This arm carries one end of a sanding drum and reaches back from a 60 mm wide head beam that it lies on. All distances are from the beam's middle, toward the rear. Underneath, a pillow block sits at 176 with M8 bolts 105 apart, on a line 15 mm outboard of the arm's middle. Roller hangers sit at 76 and 276 with M6 bolts 52 apart, 15 mm inboard. On top lie cross beams at 87 and 285, and a control box's foot from -76 to 50. A lid is screwed down at 135 and 230, 15 mm inboard. A guard is screwed to the outer side at 75, 220 and 286; its front end is bolted to the frame's post. The bearing pulls down with 480 N at idle; each hanger pushes up with 118 N while a board passes. Bending shows in the sanded surface. Ten a year are needed.

More than a dozen fixings meet on three faces, on lines 30 mm apart. Slotted profile 60 × 30, laid flat, has its slots exactly on those lines, so the arm is sawn from 6063 stock and gets no holes. Each neighbour slides to its place and is clamped.

The arm is free from the beam's rear edge, 146 mm before the bearing. At idle 480 N × 146 mm is 70,000 N mm. On a section modulus of about 3,700 mm³ that is 19 MPa.

Stiffness matters more. When the rear roller loses its board, 118 N disappears 246 mm out, and the arm moves 0.06 mm at the drum (I = 56,000 mm⁴). The guard on its outer side helps to hold it.

It is 400 mm long, from -85 to 315. That covers the box's foot in front and ends flush with the rear cross beam.

The part in CadQuery (millimetres):

```python
"""Left arm. It runs toward the rear along z from its front end, so z = 0 is at -85 from the head beam's middle; x points outboard and y up."""

import cadquery as cq

TAP_DRILL = 6.8  # M8
CELL = 30
HALF = CELL / 2
SLOT = [(4.1, 15), (4.1, 12.9), (8.25, 12.9), (8.25, 9.8), (4.45, 6)]  # half a slot, from the cell's middle
VOID = [(12.8, 15), (12.8, 10), (8.45, 10), (4.45, 6)]  # half the hollow between two cells
CORNER_VOID = (9.9, 13.3)
PROFILE_R = 2
ARM_FRONT, ARM_REAR = -145, 255

length = ARM_REAR - ARM_FRONT
corner_size = CORNER_VOID[1] - CORNER_VOID[0]
corner_middle = sum(CORNER_VOID) / 2

# T-slot profile of 2 by 1 cells: a slot in each outer face of a cell, and a core for M8
bar = (
    cq.Workplane("XY")
    .box(2 * CELL, CELL, length, centered=(True, True, False))
    .edges("|Z")
    .fillet(PROFILE_R)
    .faces(">Z")
    .workplane(origin=(0, 0, length))
    .rarray(CELL, 1, 2, 1)
    .hole(TAP_DRILL)
    .faces(">Z")
    .workplane(origin=(0, 0, length))
    .rarray(2 * (HALF + corner_middle), 2 * corner_middle, 2, 2)
    .rect(corner_size, corner_size)
    .cutThruAll()
)

slot = (
    cq.Workplane("XY")
    .polyline(SLOT + [(-u, v) for u, v in SLOT[::-1]])
    .close()
    .extrude(length)
)
for x, angles in ((-HALF, (0, 90, 180)), (HALF, (0, 180, 270))):
    for angle in angles:
        bar = bar.cut(slot.rotate((0, 0, 0), (0, 0, 1), angle).translate((x, 0, 0)))

# the hollow between the two cells
quarter = [(HALF - v, u) for u, v in VOID[1:]]
side = quarter + [(x, -y) for x, y in quarter[::-1]]
hollow = (
    cq.Workplane("XY")
    .polyline(side + [(-x, -y) for x, y in side])
    .close()
    .extrude(length)
)

result = bar.cut(hollow)
```
